Two wheel shafts meet end to end inside a printed gearbox wall 4 mm thick, and each needs a bearing there. The wall has one 5 mm hole right through, and an identical bearing enters from the far side, so each may use half the depth. The shaft's steel journal is 2.95 mm across and turns at about 60 rpm, with up to 10 N of side load when a wheel is held.

A face gear runs loose on the same shaft. Its back must be held 0.65 mm from the wall against a thrust under 1 N, because that distance sets its tooth mesh. Grease is present. The yearly need is ten.

The bush has two jobs: to carry the shaft and to stop the gear. Free-machining brass runs well on greased steel, and the knurl, the bore and the outside come from one chucking, so they are concentric.

The body is 5.04 mm across, a light press in the 5 mm hole, and 1.9 mm long. Two of them leave 0.2 mm between their ends, so both flanges can seat.

The 7 mm flange stops on the wall and is faced to 0.6 mm, which leaves the gear 0.05 mm to run in. The 3 mm bore gives the journal 0.05 mm of play. At 10 N the pressure is about 10 / (3 x 2.1) = 1.6 MPa, little for brass. Both ends of the bore are chamfered so that the shaft finds its way in.

The model, in build123d:

```python
"""Middle bush. It carries an output shaft's inner end; its flange stops on the middle wall, and backs the crown."""

from math import copysign
from build123d import *

PRINT_PRESS = 0.04
LEAD_IN, MOUTH = 0.3, 0.2  # chamfers on shaft ends, and on bores
SHAFT_D = 3
BUSH_D = 5
BUSH_L = 1.9
BUSH_FLANGE_D = 7
BUSH_FLANGE_T = 0.6


def upside_down(x, y, z):
    return Location((x, y, z), (180, 0, 0))


def turned(*corners):
    """A half section through (radius, z) corners, to revolve about z."""
    with BuildSketch(Plane.XZ) as section:
        Polygon(*corners, align=None)
    return section.sketch


def spigot(d, tip, root):
    """The (radius, z) corners of a round end, from its lead-in to its shoulder."""
    return [(d / 2 - LEAD_IN, tip), (d / 2, tip + copysign(LEAD_IN, root - tip)), (d / 2, root)]


def mouth(d, place):
    """The lead-in of a hole, on a face that looks along the place's z."""
    with Locations(place):
        CounterSinkHole(d / 2, d / 2 + MOUTH, 2 * MOUTH, 90)


def bore(d, below=None, above=None):
    """A through hole on the z axis, with a lead-in on the face below, the face above, or both."""
    Hole(d / 2)
    if below is not None:
        mouth(d, upside_down(0, 0, below))
    if above is not None:
        mouth(d, Location((0, 0, above)))


def flanged(d, length, flange_d, flange_t):
    """The outside of a knurled bush that is pressed into a printed piece, from its lead-in to the back of its flange."""
    return [*spigot(d + PRINT_PRESS, length, 0), (flange_d / 2, 0), (flange_d / 2, -flange_t)]


MIDDLE_BUSH = flanged(BUSH_D, BUSH_L, BUSH_FLANGE_D, BUSH_FLANGE_T)

with BuildPart() as bush:
    revolve(turned((0, BUSH_L), *MIDDLE_BUSH, (0, -BUSH_FLANGE_T)), Axis.Z)
    bore(SHAFT_D, -BUSH_FLANGE_T, BUSH_L)

result = bush.part
```
